An energy chain brings hoses and leads up into the lifting hood of an AGV, and its moving end needs a support under the roof. Measured from the roof's flat steel underside, the chain's top face hangs 243 mm down. Its end flange is 180 × 50 mm with two M6 screws 160 mm apart, and its channel is 25 × 125 mm inside. Hoses arrive 173 mm below the roof and leads 193 mm, travelling across the flange's short side, then turn down into the channel. Over them a hood beam, 150 mm wide and 150 mm deep, runs the same way against the roof, centred on the flange. The chain and its contents can tug with 200 N in any direction as the hood moves through 200 mm. Five supports a year will be built.

The hoses have to come in sideways above the chain and drop through its support, so the piece must be open on two sides and have a window in its floor. A strap of S235, 50 × 6 mm, folded to a hat does that with four bends.

It is 330 mm wide and 243 mm high, with 45 mm feet for welding to the roof. It straddles the beam, with 84 mm free on each side and 87 mm below. The window is 27 × 127 mm, 1 mm clear of the channel all round, and leaves 11.5 mm of strap on each long side. Two M6 threads beside it, 160 mm apart, take the chain's screws; 6 mm of metal gives six turns.

A tug of 200 N along the hat, shared by two legs, bends each with 100 N × 243 mm / 300 mm³ = 81 MPa at most, against a yield of 235.

The model, in build123d:

```python
"""Loom hanger. Its feet are welded under the roof, and the energy chain's moving end hangs under it.
Drawn upside down: the roof's underside is z = 0, and +Z points down from it."""

from build123d import *

ROOF_Z = 1628
ROOF_T = 5
HOOD_TOP = ROOF_Z - ROOF_T
CHAIN_IN = (25, 125)
CHAIN_HOLES = 160
CHAIN_Z = 1380
STRAP = (50, 6)
BRIDGE_FOOT = 45
HANGER_W = 330


def grid(dx, dy, at=(0, 0), nx=2, ny=2):
    return [(at[0] + (i - (nx - 1) / 2) * dx, at[1] + (j - (ny - 1) / 2) * dy) for i in range(nx) for j in range(ny)]


def bent_section(points, thick, radius):
    """The section of a bent sheet: one face runs through the points, and the metal lies on its left."""
    path = [Vector(*p) for p in points]
    left = [Vector(a.Y - b.Y, b.X - a.X).normalized() for a, b in zip(path, path[1:])]
    other = [p + (m + n) * (thick / (1 + m.dot(n))) for p, m, n in zip(path, left[:1] + left, left + left[-1:])]
    with BuildSketch() as section:
        Polygon(*path, *other[::-1], align=None)
        for k in range(1, len(path) - 1):
            outer, inner = (path, other) if left[k - 1].cross(left[k]).Z > 0 else (other, path)
            fillet(section.vertices().sort_by_distance(outer[k])[0], radius + thick)
            fillet(section.vertices().sort_by_distance(inner[k])[0], radius)
    return section.sketch


CHAIN_SCREWS = grid(0, CHAIN_HOLES, nx=1)


def chain_mount(strap, z):
    """A strap with the window and the threads for one end of the energy chain, in the face at z."""
    with BuildPart() as mount:
        add(strap)
        with BuildSketch(Plane.XY.offset(z)):
            RectangleRounded(CHAIN_IN[0] + 2, CHAIN_IN[1] + 2, 3)
            with Locations(*CHAIN_SCREWS):
                Circle(6 / 2)
        extrude(amount=STRAP[1], mode=Mode.SUBTRACT)
    return mount.part


def hat_strap(half, high, foot):
    """A strap that is bent to a hat, with its feet on z = 0; its inside is that high."""
    right = [(half - STRAP[1], high), (half - STRAP[1], 0), (half + foot, 0)]
    with BuildPart() as strap:
        extrude(Plane.YZ * bent_section([(-y, z) for y, z in right[::-1]] + right, STRAP[1], STRAP[1]), amount=STRAP[0] / 2, both=True)
    return strap.part


high = HOOD_TOP - CHAIN_Z - STRAP[1]

result = chain_mount(hat_strap(HANGER_W / 2, high, BRIDGE_FOOT), high)
```
